A robot's head turns left and right on this part. Heights are from the underside of the turntable that lies on it, positive upwards.

On top lie the turntable and a yoke, each 4 mm thick. Both must be centred and driven, and they take M4 screws. Below comes a belt pulley, 20 mm long with a 30 mm bore, from -11 to -31. Then come two 30 x 42 x 7 bearings, one from -31 to -38, the other from -53 to -60. The shaft has to hold this stack together. It passes a 59 mm hole in a cover just under the turntable.

The drive gives 4.5 N m at most. A shove on the head brings 200 N sideways at +164. Three cables, 3, 4 and 5 mm thick, run up through the middle and twist by 45° each way.

A shove of 200 N, 198 mm above the upper bearing's middle, bends the shaft with 40 N m. A 30 mm tube with a 20 mm bore sees 19 MPa from that, so aluminium is ample, and the bore leaves the cables room to twist.

I turn it in one piece with a flange of 54 x 11 mm. The pulley bears against the flange from below, and a circlip groove of 28.6 mm under the lower bearing closes the stack. The groove's edge lies at -60.2, which allows 0.2 mm for tolerances.

A spigot of 26 x 8 mm centres turntable and yoke, whose thicknesses add up to 8. Four M4 threads hold them. One 5 mm pin hole, 21 mm off the axis, goes right through the flange, so a single pin can drive both plates from the pulley. At 4.5 N m it carries 214 N.

CAD program (build123d, mm):

```python
"""Neck shaft."""

from build123d import *

def corners(x, y):
    return [(-x, -y), (x, -y), (-x, y), (x, y)]


CUT = Mode.SUBTRACT
PRESS = 0.02  # the drive pin's hole is so much under size
DOWEL_D = 5
STAGE_Z = 912
PAN_BEARING = (30, 42, 7)  # 6806
HOUSING = (48, 68, 9, 29)  # body, flange, its thickness, length
HOUSING_TOP = STAGE_Z + HOUSING[2]
SHAFT_BORE, SHAFT_FLANGE, SHAFT_SCREWS = 20, (54, 11), corners(13, 16)
SPIGOT = (26, 8)
DRIVE_PIN = (-21, 0)
TURNTABLE_Z = 952


def pin(d, depth, above=0.0):
    """The room of a hole that goes depth into a face at z = 0."""
    return Solid.make_cylinder(d / 2, depth + above, Plane.XY.offset(-depth))


def holes(places, d, depth, above=0.0):
    return [(place if isinstance(place, Location) else Pos(*place)) * pin(d, depth, above) for place in places]


def turned(profile):
    """A solid of revolution about z from (radius, z) points."""
    with BuildPart(mode=Mode.PRIVATE) as part:
        with BuildSketch(Plane.XZ):
            with BuildLine():
                Polyline(*profile, close=True)
            make_face()
        revolve(axis=Axis.Z)
    return part.part


CLIP_Z = HOUSING_TOP - HOUSING[3] - 0.2 - TURNTABLE_Z  # the circlip's upper face, from the top of the shaft's flange; 0.2 for the stack's tolerance
SHAFT_L = 4 - CLIP_Z
PAN_CLIP = (28.6, 1.5)  # DIN 471, 30 x 1.5: groove, thickness

r, bore, (flange, t), (spigot, high) = PAN_BEARING[0] / 2, SHAFT_BORE / 2, SHAFT_FLANGE, SPIGOT
groove, wall = PAN_CLIP[0] / 2, CLIP_Z - PAN_CLIP[1] - 0.1
with BuildPart() as shaft:
    add(turned([(bore + 1, high), (spigot / 2 - 0.5, high), (spigot / 2, high - 0.5), (spigot / 2, 0), (flange / 2 - 0.5, 0), (flange / 2, -0.5), (flange / 2, -t), (r, -t),
                (r, CLIP_Z), (groove, CLIP_Z), (groove, wall), (r, wall), (r, 0.5 - SHAFT_L), (r - 0.5, -SHAFT_L), (bore + 1, -SHAFT_L), (bore, 1 - SHAFT_L), (bore, high - 1)]))
    add(holes(SHAFT_SCREWS, 4, t) + holes([DRIVE_PIN], DOWEL_D - PRESS, t), mode=CUT)

result = shaft.part
```
